Holds the lower end of a robot's cable conduit on the turret, so that the cable cover can come off while the harness stays put.

- Datum: the deck, and the outer face of the cable cover that stands on it.
- The cover has a slot 50 mm wide and 48 mm high, open at the deck.
- Inside the cover, the deck has two M5 threads, 28 mm apart and 21.7 mm behind the face.
- Outside, a bought conduit elbow bolts on with its bore level, 36 mm above the deck. The bore is 34 mm, and two 5.5 mm holes lie 76 mm apart on a horizontal line.
- The moving conduit may pull with 100 N in any direction, at the elbow's mouth 45 mm outside the cover's face.
- Weld spatter and coolant mist; painted surroundings.
- 600 a year.

A right angle does the job: one leg lies on the deck inside the cover, and the other stands outside and carries the elbow. Laser-cut and bent S235 needs no tool of its own at this volume.

The sheet is 4 mm thick. The sums allow 46 mm from the cover's face to the elbow's mouth, as the gap described below moves it out by 1 mm. A 100 N pull there gives 4.6 N m on the 48 mm neck, or 4,600 / (48 × 4² / 6) = 36 MPa. The leg bears more: an upward pull lifts it against its screws, 67.7 mm from the elbow's mouth, where the two holes leave 37 mm of sheet. That gives 6,770 / (37 × 4² / 6) = 69 MPa, well under the 235 MPa at which S235 yields. The same thickness gives the elbow's M5 screws five turns of thread, so no nuts are needed behind the plate.

The neck is 48 mm wide and passes the slot with 1 mm on each side. From 10 mm above the deck the plate widens to 92 mm, which takes the screws 76 mm apart and covers the rest of the slot. It stands 1.3 mm clear of the cover, which slides past. A gap of 0.3 mm would be too little for bent sheet: half a degree at the bend moves the plate's top edge by 0.5 mm, and the cover could jam. The leg's two holes therefore lie 21.7 + 1.3 + 4 = 27 mm from the plate's outer face. The 36 mm hole leaves the elbow's 34 mm bore free, but by only 1 mm all round in 4 mm of sheet, so a sharp inner edge would chafe cables that slant by more than 14°. They come from a clip to one side of the bore and can do so. That edge is therefore rounded to 1 mm, before the bracket is painted.

CAD program (OpenSCAD, mm):

```openscad
// Conduit bracket. The deck is z = 0. The plate's outer face is x = 0, 5.3 mm outside the cover's face, and x points into the cover.

$fn = 96;
eps = 0.01;

CLEARANCE = 5.5;  // M5, ISO 273
THREAD = 5;

// the conduit's bracket
STAND_THICK = 4;
STAND_PLATE = [92, 60];
STAND_TONGUE = [48, 36];
STAND_NECK = 10;
STAND_HOLE = 36;
STAND_ROUND = 1;
FITTING_HIGH = 36;
FITTING_EARS = 76;
STAND_SCREWS = [[27, -14], [27, 14]];
SHEET_CORNER = 10;

wide = STAND_PLATE[0];
high = STAND_PLATE[1];
tongue = STAND_TONGUE[0];
reach = STAND_TONGUE[1];

function arc(centre, radius, from, to, steps = 24) =
    [for (k = [0:steps]) let (a = from + (to - from) * k / steps) centre + radius * [cos(a), sin(a)]];

// A right angle of sheet: one leg lies along x, the other stands along z.
module bent_angle(reach, high, wide, thick) {
    bend = [2 * thick, 2 * thick];
    rotate([90, 0, 0])
        linear_extrude(wide, center = true)
            polygon(concat(
                arc(bend, 2 * thick, 180, 270),
                [[reach, 0], [reach, thick]],
                arc(bend, thick, 270, 180),
                [[thick, high], [0, high]]
            ));
}

module plate() {
    rotate([90, 0, 90])
        linear_extrude(STAND_THICK)
            translate([0, (high + STAND_NECK) / 2])
                offset(r = SHEET_CORNER)
                    square([wide - 2 * SHEET_CORNER, high - STAND_NECK - 2 * SHEET_CORNER], center = true);
}

module conduit_hole() {
    r = STAND_HOLE / 2;
    rotate([0, 90, 0])
        rotate_extrude()
            polygon(concat(
                [[0, -eps], [r, -eps]],
                // the hole's inner edge, which the cables can touch
                arc([r + STAND_ROUND, STAND_THICK - STAND_ROUND], STAND_ROUND, 180, 90),
                [[r + STAND_ROUND, STAND_THICK + eps], [0, STAND_THICK + eps]]
            ));
}

module through_hole(diameter) {
    translate([0, 0, -eps])
        cylinder(d = diameter, h = STAND_THICK + 2 * eps);
}

difference() {
    union() {
        bent_angle(reach, high, tongue, STAND_THICK);
        plate();
    }

    translate([0, 0, FITTING_HIGH])
        conduit_hole();

    for (spot = STAND_SCREWS)
        translate(spot)
            through_hole(CLEARANCE);

    for (side = [-1, 1])
        translate([0, side * FITTING_EARS / 2, FITTING_HIGH])
            rotate([0, 90, 0])
                through_hole(THREAD);
}
```
